- Closes the foot of a finger's screw drive and holds its motor beside the screw. 2,400 a year.
- y and z are from the knuckle axis; x = 0 is the finger's middle.
- Screw axis at y = -6.5. Two ball bearings, 3 x 7 x 3, sit on it between z = -62.2 and -56.2. A thrust washer, 8.8 mm across, must rest at z = -56.1.
- The drive housing's foot is at z = -58.3, with a 9.02 mm bore on the screw axis and M2 threads 4.8 mm deep at x = ±4.7, y = -2.1.
- Motor: 12 mm body above its face at z = -60.3, axis at y = 4.5, centring boss 5 x 1 mm, M1.6 threads at x = ±4.5.
- Gears on both shafts, module 0.5, with hubs up to z = -62.6.
- Neighbouring drives leave a width of 15 mm.
- Loads: 16 N at the teeth; 207 N down on the washer if the finger jams on opening.

What matters here is position: the gears run on 11 mm centres, and the screw must line up with the bore above. So pilot, bearing seat and motor seat are milled in one set-up, in 7075-T6.

The plate has two levels. A 2 mm floor carries the motor's face, and a further 2 mm round the screw meets the housing, cut away to 12.25 mm for the motor's body. From there a pilot of 8.98 mm rises 2.2 mm into the housing's bore. It centres the plate, and its end is the seat for the thrust washer.

The bearing seat is 7.01 mm wide and runs right through, 6.2 mm long, so both bearings fit and their outer rings can float. The 207 N push goes into two M2 screws. They stand 4.4 mm from its line, on the motor's side, so the plate pries on the housing's edge 2 mm beyond them: 207 x 6.4 / 2 = 662 N, or 331 N each. That is 160 MPa, and even a stainless A2-70 screw yields only at 450 MPa.

The motor's screws are countersunk, because its gear turns 0.3 mm below the plate. The plate is 13.4 mm wide.

The part in CadQuery (millimetres):

```python
"""Gear plate."""

import math
import cadquery as cq

TIGHT = 0.02  # the pilot is this much under 9 mm, and slides into the housing's bore
LEAD_IN, SINK = 0.4, 0.75  # chamfers of close fits, and for the head of a countersunk screw
BOND = 0.02  # half of this is the play of the bearing seat, which takes no retaining compound
ROD_Y = -6.5
THRUST = (4, 9, 4)  # F4-9M thrust ball bearing: bore, outside, width
RADIAL = (3, 7, 3)  # 683 ball bearing; its outer ring floats, and takes no thrust
THRUST_WASHER = (2.3, 4.4, 0.5)
LEAD_COLLAR_T = 1.4
END_FLOAT = 0.2
THRUST_Z = -54
PLATE_TOP, PLATE_FOOT, MOTOR_FACE = -58.3, -62.3, -60.3
PILOT_TOP, PILOT_LEAD = THRUST_Z - LEAD_COLLAR_T - END_FLOAT - THRUST_WASHER[2], 0.3
MODULE = 0.5
TEETH = 22
MOTOR_Y = ROD_Y + MODULE * TEETH
MOTOR_D = 12
MOTOR_BOSS = 5
MOTOR_SCREW_X = 4.5
MOTOR_ROOM = MOTOR_D + 0.25
HOUSING_R = 5.5
HOUSING_EAR = 2
PLATE_SCREWS = [(-4.7, -2.1), (4.7, -2.1)]


def housing_plan(radius):
    """The round housing and its two ears, joined by their tangents."""
    x, y = PLATE_SCREWS[1]
    angle = math.atan2(y - ROD_Y, x) - math.acos((radius - HOUSING_EAR) / math.hypot(x, y - ROD_Y))
    u, v = math.cos(angle), math.sin(angle)
    return (
        cq.Workplane("XY", origin=(0, 0, PLATE_FOOT))
        .moveTo(-x, y + HOUSING_EAR)
        .lineTo(x, y + HOUSING_EAR)
        .threePointArc((x + HOUSING_EAR, y), (x + HOUSING_EAR * u, y + HOUSING_EAR * v))
        .lineTo(radius * u, ROD_Y + radius * v)
        .threePointArc((0, ROD_Y - radius), (-radius * u, ROD_Y + radius * v))
        .lineTo(-x - HOUSING_EAR * u, y + HOUSING_EAR * v)
        .threePointArc((-x - HOUSING_EAR, y), (-x, y + HOUSING_EAR))
        .close()
    )


half = PLATE_SCREWS[1][0] + HOUSING_EAR
motor_room = (
    cq.Workplane("XY", origin=(0, MOTOR_Y, MOTOR_FACE))
    .circle(MOTOR_ROOM / 2)
    .extrude(PLATE_TOP - MOTOR_FACE + 1)
)
motor_flange = (
    cq.Workplane("XY", origin=(0, PLATE_SCREWS[0][1], PLATE_FOOT))
    .box(2 * half, MOTOR_Y + 5 - PLATE_SCREWS[0][1], MOTOR_FACE - PLATE_FOOT, centered=(True, False, False))
    .edges("|Z and >Y")
    .fillet(4.5)
)
# pilot in the housing
pilot = (
    cq.Workplane("XY", origin=(0, ROD_Y, PLATE_TOP))
    .circle((THRUST[1] - TIGHT) / 2)
    .extrude(PILOT_TOP - PLATE_TOP)
    .faces(">Z")
    .edges()
    .chamfer(PILOT_LEAD)
)
plate = (
    housing_plan(HOUSING_R)
    .extrude(PLATE_TOP - PLATE_FOOT)
    .cut(motor_room)
    .union(motor_flange)
    .union(pilot)
)

# bearing seat
seat_d = RADIAL[1] + BOND / 2
plate = (
    plate.faces("<Z")
    .workplane(origin=(0, ROD_Y, PLATE_FOOT))
    .pushPoints([(0, 0)])
    .cskHole(seat_d, seat_d + 2 * LEAD_IN, 90)
)
# motor boss
plate = (
    plate.copyWorkplane(cq.Workplane("XY", origin=(0, MOTOR_Y, MOTOR_FACE)))
    .pushPoints([(0, 0)])
    .cskHole(MOTOR_BOSS, MOTOR_BOSS + 2 * LEAD_IN, 90)
)
# plate screws
plate = (
    plate.copyWorkplane(cq.Workplane("XY", origin=(0, 0, PLATE_TOP)))
    .pushPoints(PLATE_SCREWS)
    .hole(2.2)
)
# motor screws
plate = (
    plate.faces("<Z")
    .workplane(origin=(0, MOTOR_Y, PLATE_FOOT))
    .pushPoints([(MOTOR_SCREW_X, 0), (-MOTOR_SCREW_X, 0)])
    .cskHole(1.7, 1.7 + 2 * SINK, 90)
)

result = plate
```
